The cover of a small racing quadcopter shields the flight board, aims the camera and carries the antenna, and its owner takes it off by hand for repairs; 8,000 are made a year. From the centre of the frame's top face, M2 studs stand 18.0 mm ahead, astern, left and right, bare from 7.2 to 12 mm up, with rubber grommets below that; the camera, 14 mm wide with an M2 thread in each side, pivots 2.4 mm ahead and 18.8 mm up, sweeps 8.6 mm behind its pivot, and must tilt from level to 60° up and stay as set. A vertical SMA jack with an 8 mm hexagon stands 12 mm astern, its antenna takes 33 N sideways in a crash, and propeller discs of 38 mm radius turn 9 to 15 mm up, centred 40.7 mm out along both axes. The radio receiver's coaxial aerial lead, 1.13 mm thick, must be held astern.

A 33 N blow on a tall antenna could crack a stiff shell or its fixings. Moulded TPU bends aside instead, though it may leave its studs, which needs a test. Softness also replaces fasteners: 1.8 holes push over the M2 threads and grip them.

The skirt is low and wide to reach the side studs, then draws in to a narrow hood, and all of it stays outside the propeller discs. The wall is 1.3. Struts tie the side feet to the hood.

The camera sits between two ribs 13.8 apart, so they nip its 14 mm. Each screw head pulls on 1.5 of wall in a recess, and that friction holds the tilt. A front window clears the view, and a vent on each side lets air in.

The jack stands in a 3 mm shelf between two cheeks, with its hexagon in an 8.2 pocket so that it cannot turn. A leg takes the shelf's load down to the rear stud. Under the shelf, a cleat takes the aerial lead, but its 1.1 slot nips the 1.13 lead by only 0.03; moulding scatter of about 0.1 can undo that and let the lead drop out. The slot must be narrowed to 0.9, for a nip of 0.23. Most faces along the draw have about 1° of draft; the ribs' faces toward the camera, the stud holes and the cleat for the aerial lead have none, and rely on the soft TPU to strip off these short straight cores. Slides form the window, vents and pivot holes.

The part in build123d (millimetres):

```python
"""Canopy. Its nose points toward -y, and z = 0 lies 12 mm below the frame's top face."""

import functools
import math
from build123d import *

UP = (Align.CENTER, Align.CENTER, Align.MIN)
M2_CLEAR = 2.2
NUT_H = 1.6
PLATE_Z, PLATE_T = 10.0, 2.0
DECK = PLATE_Z + PLATE_T
STACK = 25.5  # whoop board pattern, M2 on a square of 25.5
STACK_R = STACK / math.sqrt(2)
POSTS = [(0, -STACK_R), (0, STACK_R), (-STACK_R, 0), (STACK_R, 0)]
GROMMET_FOOT = 2.1
GROMMET_LIP = 0.9
GROMMET_Z = DECK + 2 * NUT_H
BOARD_Z = GROMMET_Z + GROMMET_FOOT
BOARD_T = 1.0
CANOPY_Z, CANOPY_WALL, CANOPY_ROOF, DRAFT = BOARD_Z + BOARD_T + GROMMET_LIP, 1.3, 1.1, 1.0
SKIN = [  # skirt and hood in one: height; nose y, radius; shoulder x, y, radius; wing tip x, y, radius; flank x, back y
    (17.5, -21.3, 6.0, 3.2, -7.0, 9.8, 20.3, -1.2, 3.7, 9.9, 13.1),
    (CANOPY_Z, -21.0, 6.0, 3.2, -7.0, 9.5, 20.1, -1.2, 3.6, 9.8, 13.0),
    (20.3, -20.7, 6.0, 3.2, -7.0, 9.2, 19.8, -1.2, 3.5, 9.8, 12.9),
    (21.1, -19.7, 6.0, 3.2, -7.1, 8.6, 18.4, -1.3, 3.3, 9.7, 12.8),
    (21.7, -17.8, 6.2, 3.2, -7.4, 7.8, 16.3, -1.5, 3.2, 9.7, 12.7),
    (22.5, -15.9, 7.0, 3.4, -7.9, 6.7, 14.2, -1.7, 3.1, 9.6, 12.6),
    (23.6, -15.1, 7.6, 3.8, -8.4, 5.5, 12.2, -1.9, 3.2, 9.6, 12.5),
    (25.3, -14.6, 7.8, 4.2, -8.6, 4.6, 10.6, -2.0, 3.4, 9.5, 12.4),
    (28.0, -13.9, 7.8, 4.5, -8.4, 4.0, 9.7, -1.6, 3.6, 9.4, 12.3),
    (31.0, -12.7, 7.8, 4.7, -7.6, 3.7, 9.5, -0.6, 3.6, 9.3, 12.2),
    (34.0, -11.0, 7.6, 4.7, -6.0, 3.6, 9.4, 1.0, 3.6, 9.2, 12.0),
    (37.0, -8.5, 7.2, 4.6, -3.6, 3.5, 9.3, 3.0, 3.6, 9.1, 11.6),
    (39.3, -5.6, 6.6, 4.2, -1.2, 3.3, 8.7, 4.0, 3.4, 8.4, 10.2),
    (40.6, -2.9, 5.0, 3.4, 0.8, 2.9, 7.1, 3.8, 2.8, 6.8, 7.8),
    (41.2, -0.3, 3.2, 1.8, 2.2, 2.2, 4.3, 3.0, 2.1, 4.1, 5.6)]
TAIL_R, SKIN_SECTIONS = 2.0, 46
STUD_HOLE, STUD_LEAD_IN, FOOT_BOSS, FOOT_TOP = 1.8, 0.3, (3.9, 3.3), 21.3  # the soft holes grip the threads of the studs
FEET = [(0, -STACK_R, 2.6), (18.2, -0.4, 2.4)]  # solid round the nose stud and the side studs: x, y, radius
NOSE_POCKET, NOSE_FLOOR = 3.4, 20.5
ARCH_FRONT, ARCH_TOP, ARCH_BACK, ARCH_R = -1.6, 26.6, 8.3, 1.6  # behind the wings and under the flanks
STRUT = [(17.4, 0.6, 20.2, 0.8), (15.8, 1.6, 21.1, 1.25), (13.4, 3.0, 22.7, 1.3), (11.2, 4.1, 24.6, 1.45), (9.6, 4.7, 26.5, 2.0), (7.6, 4.9, 29.8, 2.5)]  # x, y, z, radius
SILL = [(0, 25.0, 0.7), (1.7, 25.7, -0.95), (2.0, 27.1, 0.4), (5.4, 24.2, -3.9), (4.6, 30.3, 2.0)]  # the window's lower half: x, z, radius
BROW, BROW_LEAN = (0.8, 34.6, 5.1), 30  # its upper corners over the craft's middle; they rise toward the nose
VENT, VENT_FROM = [(-12.4, 23.1, 0.45), (-9.6, 24.0, 1.4), (-8.8, 25.2, 0.45)], 4.0  # y, z, radius
CROWN_PAD, CROWN_PAD_Y = (4.6, 3.2, 0.2), 3.2
JACK_Y, JACK_HOLE, SHELF_Z, SHELF_T = 12.0, 6.5, 36.7, 3.0  # SMA bulkhead, 1/4-36
FLANGE_H, FLANGE_SEAT = 2.0, 8.2  # a pocket under the shelf holds the jack by its hexagon
BRACKET_Z = SHELF_Z - FLANGE_H
BRACKET_W, BRACKET_FRONT, BRACKET_END, CHEEK_T, CHEEK_TOP, CHEEK_FOOT = 14.8, 6.7, 17.4, 2.4, 41.1, (6.3, 40.1)
LEG_SIZE, LEG_R, LEG_Y, LEG_DRAFT, LEG_HOLE_DEPTH = (4.8, 4.2), 1.5, 18.3, 0.7, 5.5  # one leg carries the bracket on the rear stud
CLEAT_AT, CLEAT, CLEAT_SLOT = (5.3, 16.2), (3.3, 2.0, 2.0), 1.1  # under the bracket, it grips the receiver's lead
PIVOT = (0, -2.4, 30.8)
CAMERA_W, SEAT_R, PIVOT_RECESS_D, PIVOT_FACE = 14.0, 2.3, 4.4, 8.4  # nano camera, 14 wide
PIVOT_SQUEEZE = 0.1  # each screw squeezes the soft wall from both sides, between its head and the camera
SEAT_W = CAMERA_W - 2 * PIVOT_SQUEEZE
SMA_HEX = 8.0


def belt(circles):
    """The face inside a band laid anticlockwise round circles (x, y, r); it passes inside those with a negative r."""
    runs = []
    for (x0, y0, r0), (x1, y1, r1) in zip(circles, [*circles[1:], circles[0]]):
        way = math.atan2(y1 - y0, x1 - x0) - math.asin((r1 - r0) / math.hypot(x1 - x0, y1 - y0))
        along, out = Vector(math.cos(way), math.sin(way)), Vector(math.sin(way), -math.cos(way))
        runs.append((Vector(x0, y0) + out * r0, Vector(x1, y1) + out * r1, along))
    edges = []
    for (start, end, along), (after, _, _) in zip(runs, [*runs[1:], runs[0]]):
        edges += [Edge.make_line(start, end), Edge.make_tangent_arc(end, along, after)]
    return Face(Wire(edges))


def turned(points):
    """The half section (r, z) of a round piece."""
    return Plane.XZ * Face(Wire.make_polygon([(r, z) for r, z in points]))


def even(rows, count):
    """Rows at even steps, on curves through the given ones that never overshoot them."""
    steps = [math.dist(a[:4], b[:4]) for a, b in zip(rows, rows[1:])]
    rates = [[(v - u) / h for u, v in zip(a, b)] for a, b, h in zip(rows, rows[1:], steps)]
    slopes = [rates[0], *([2 * p * q / (p + q) if p * q > 0 else 0 for p, q in zip(a, b)] for a, b in zip(rates, rates[1:])), rates[-1]]
    out = []
    for i in range(count):
        s, k = i * sum(steps) / (count - 1), 0
        while k < len(steps) - 1 and s > steps[k]:
            s, k = s - steps[k], k + 1
        t, h = s / steps[k], steps[k]
        out.append([(1 + 2 * t) * (1 - t) ** 2 * a + t * (1 - t) ** 2 * h * p + t * t * (3 - 2 * t) * b + t * t * (t - 1) * h * q
                    for a, b, p, q in zip(rows[k], rows[k + 1], slopes[k], slopes[k + 1])])
    return out


def mirrored(half):
    """Circles for belt(): those of the right half, then their mirror images."""
    return [*half, *[(-x, y, r) for x, y, r in half[::-1] if x]]


def slope(angle, length):
    return length * math.tan(math.radians(angle))


def drafted(plane, circles, depth):
    """A solid through the belt of circles(distance) on the plane and at the depth, widening by the draft."""
    return Solid.make_loft([(plane.offset(far) * belt([(x, y, r + slope(DRAFT, abs(far))) for x, y, r in circles(far)])).outer_wire()
                            for far in (0, depth)], ruled=True)


@functools.cache
def skin(share=0.0):
    """The canopy's outside or, with a share of 1, the room in it."""
    wall, sections = share * CANOPY_WALL, []
    for z, nose, nose_r, x, y, r, tip, tip_y, tip_r, flank, back in even(SKIN, SKIN_SECTIONS):
        half = [(0, nose + nose_r, nose_r), (x, y, r), (tip - tip_r, tip_y, tip_r), (flank - TAIL_R, back - TAIL_R, TAIL_R)]
        sections.append((Pos(0, 0, z - share * CANOPY_ROOF) * belt(mirrored([(x, y, r - wall) for x, y, r in half]))).outer_wire())
    return Solid.make_loft(sections)


def feet(top=CANOPY_Z + 5):
    return [Solid.make_cylinder(r, top - DECK, Plane((x, y, DECK))) for x, y, r in mirrored(FEET)]


def arch():
    """The opening behind the wings, under the flanks and under the bracket."""
    low = CANOPY_Z - 2
    with BuildPart() as opening:
        with BuildSketch(Plane.YZ) as side:
            Polygon((ARCH_FRONT - slope(3, ARCH_TOP - low), low), (2 * STACK_R, low), (2 * STACK_R, BRACKET_Z),
                    (ARCH_BACK + slope(6, BRACKET_Z - ARCH_TOP), BRACKET_Z), (ARCH_BACK, ARCH_TOP), (ARCH_FRONT, ARCH_TOP), align=None)
            fillet(side.vertices().sort_by_distance((ARCH_FRONT, ARCH_TOP))[0], ARCH_R)
            fillet(side.vertices().sort_by_distance((ARCH_BACK, ARCH_TOP))[0], ARCH_R / 2)
        extrude(amount=STACK, both=True)
    return opening.part.cut(*feet(FOOT_TOP))


@functools.cache
def canopy_blank():
    """The canopy without its window, vents and pivot holes."""
    shelf_top = SHELF_Z + SHELF_T
    room, opening, in_wall = skin(1).cut(*feet()), arch(), skin(0.5)
    struts = [Solid.make_loft([Plane((side * x, y, z), x_dir=(0, 0.6, 0.8), z_dir=(1, 0, 0)) * Wire.make_circle(r) for x, y, z, r in STRUT]) for side in (1, -1)]
    with BuildPart() as seats:  # the camera is clamped between two ribs that run up into the roof
        for side in (1, -1):
            for x, r in ((SEAT_W / 2, SEAT_R), (SEAT_W / 2 + 2, SEAT_R + 1.6)):
                with BuildSketch(Plane.YZ.offset(side * x)):
                    add(belt([(*PIVOT[1:], r), (PIVOT[1], CHEEK_TOP, r + 0.4)]))
            loft(ruled=True)
        add(in_wall, mode=Mode.INTERSECT)
    with BuildPart() as bracket:  # a shelf between two cheeks
        with BuildSketch(Plane.YZ) as cheek:
            Polygon((BRACKET_FRONT, BRACKET_Z), (BRACKET_END, BRACKET_Z), (BRACKET_END - slope(DRAFT, CHEEK_TOP - BRACKET_Z), CHEEK_TOP),
                    (JACK_Y, CHEEK_TOP), CHEEK_FOOT, align=None)
            fillet(cheek.vertices().group_by(Axis.Y)[-1], 0.8)
        extrude(amount=BRACKET_W / 2, both=True)
        with BuildSketch(Plane.XY.offset(BRACKET_Z)):
            Rectangle(BRACKET_W, 2 * STACK)
        extrude(amount=10, taper=DRAFT, mode=Mode.INTERSECT)
    with BuildPart() as canopy:
        add(skin())
        split(bisect_by=Plane.XY.offset(CANOPY_Z))
        add(opening, mode=Mode.SUBTRACT)
        add(struts)
        add(room, mode=Mode.SUBTRACT)
        add(seats.part)
        add(bracket.part)
        with BuildSketch(Plane.XY.offset(shelf_top)):
            with Locations((0, JACK_Y + 2)):
                RectangleRounded(BRACKET_W - 2 * CHEEK_T, SMA_HEX + 5.6, 2)
        extrude(amount=3, taper=-10, mode=Mode.SUBTRACT)
        with BuildSketch(Plane.XY.offset(SKIN[-1][0] - 0.5)):  # raised pad on the crown
            with Locations((0, CROWN_PAD_Y)):
                RectangleRounded(*CROWN_PAD[:2], 0.6)
        extrude(amount=0.5 + CROWN_PAD[2])
        for z in (CANOPY_Z, BRACKET_Z, shelf_top):  # the leg is widest under the bracket
            with BuildSketch(Plane.XY.offset(z)):
                with Locations((0, LEG_Y)):
                    less = slope(LEG_DRAFT, abs(z - BRACKET_Z))
                    RectangleRounded(*[size - 2 * less for size in LEG_SIZE], LEG_R - less)
        loft(ruled=True)
        with Locations((*CLEAT_AT, BRACKET_Z - CLEAT[2])):
            Box(*CLEAT, align=UP)
            Box(CLEAT_SLOT, *CLEAT[1:], align=UP, mode=Mode.SUBTRACT)
        # seat of the antenna's jack
        with BuildSketch(Plane.XY.offset(SHELF_Z)):
            with Locations((0, JACK_Y)):
                RegularPolygon(FLANGE_SEAT / 2, 6, major_radius=False)
        extrude(amount=-FLANGE_H, taper=-DRAFT, mode=Mode.SUBTRACT)
        with Locations((0, JACK_Y, SHELF_Z)):
            Cone(JACK_HOLE / 2 + slope(DRAFT, SHELF_T), JACK_HOLE / 2, SHELF_T, align=UP, mode=Mode.SUBTRACT)
        # feet: a flat seat round each side stud, and a hexagonal pocket in the nose
        with Locations(*[(x, y, CANOPY_Z) for x, y in POSTS[2:]]):
            Cone(FOOT_BOSS[0] / 2, FOOT_BOSS[1] / 2, FOOT_TOP - CANOPY_Z, align=UP)
        with BuildSketch(Plane.XY.offset(NOSE_FLOOR)):
            with Locations(POSTS[0]):
                RegularPolygon(NOSE_POCKET / 2, 6, major_radius=False)
        extrude(amount=4, taper=-DRAFT, mode=Mode.SUBTRACT)
        with Locations(*[(x, y, CANOPY_Z) for x, y in POSTS]):
            Cylinder(STUD_HOLE / 2, LEG_HOLE_DEPTH, align=UP, mode=Mode.SUBTRACT)
            Cone(STUD_HOLE / 2 + STUD_LEAD_IN, STUD_HOLE / 2, STUD_LEAD_IN, align=UP, mode=Mode.SUBTRACT)
    return canopy.part


def canopy_window():
    """With the V and the slot in its sill."""
    x, z, r = BROW
    return drafted(Plane.XZ, lambda ahead: mirrored([*SILL, (x, z + slope(BROW_LEAN, ahead), r)]), 30)


def canopy_side_holes(side):
    """The vent at the hood's foot, and the camera screw's hole with its recess."""
    vent = drafted(Plane.YZ.offset(side * VENT_FROM), lambda _: VENT, side * 30)
    with BuildPart() as pivot:
        revolve(turned([(0, SEAT_W / 2 - 1), (M2_CLEAR / 2, SEAT_W / 2 - 1), (M2_CLEAR / 2, PIVOT_FACE), (PIVOT_RECESS_D / 2, PIVOT_FACE),
                        (PIVOT_RECESS_D / 2 + slope(DRAFT, 26), PIVOT_FACE + 26), (0, PIVOT_FACE + 26)]))
    return [vent, Pos(PIVOT) * Rot(0, side * 90, 0) * pivot.part]


blank, openings = canopy_blank(), [canopy_window(), *canopy_side_holes(1), *canopy_side_holes(-1)]
with BuildPart() as canopy:
    add(blank)
    add(openings, mode=Mode.SUBTRACT)

result = canopy.part
```
